A saw's drive wheel is keyed to the end of its shaft. Something must hold it there and still let it come off.
- Datum: the outer face of the wheel's hub.
- The hub's bore is 20 mm, with a keyway 6 mm wide that reaches 12.8 mm from the axis. The face is flat to at least 38 mm diameter.
- The shaft ends 0.5 mm inside the datum and has an M6 thread in its centre.
- A sheet cover lies 4.5 mm from the datum. Nothing on the turning wheel may touch it, fastener included.
- The key carries the torque. Side thrust on the wheel is taken as 200 N.
- Up to 117 rpm, dry, dusty. 2,000 a year.

With only 4.5 mm to the cover, an ordinary screw head on a washer will not fit: an M6 cap head alone is 6 mm high. I therefore sink a countersunk M6 screw flush into a disc 3.5 mm thick, which leaves 1 mm to the cover.

The disc is 30 mm in diameter. It reaches past the keyway at 12.8 mm radius, so it also keeps the key in, and it bears on the hub from 20 to 30 mm. Since the shaft stops 0.5 mm short, the disc presses on the hub and not on the shaft.

Free-cutting steel suits a small part that is drilled, countersunk and parted from bright bar in one chucking. The bar's own surface serves as the rim. The countersink goes through almost the whole thickness, down to the 6.6 mm clearance hole. Tumbling takes off the burrs.

CAD program (CadQuery, mm):

```python
"""Wheel washer."""

import cadquery as cq

WHEEL_WASHER = (30, 3.5)
CLEAR = {3: 3.4, 4: 4.5, 5: 5.5, 6: 6.6, 8: 9, 10: 11}
COUNTERSINK = 2.24  # ISO 10642, in diameters

d, t = WHEEL_WASHER
washer = (
    cq.Workplane("XY")
    .circle(d / 2)
    .extrude(t)
    .faces(">Z")
    .workplane()
    .cskHole(CLEAR[6], COUNTERSINK * 6, 90)
)

result = washer
```
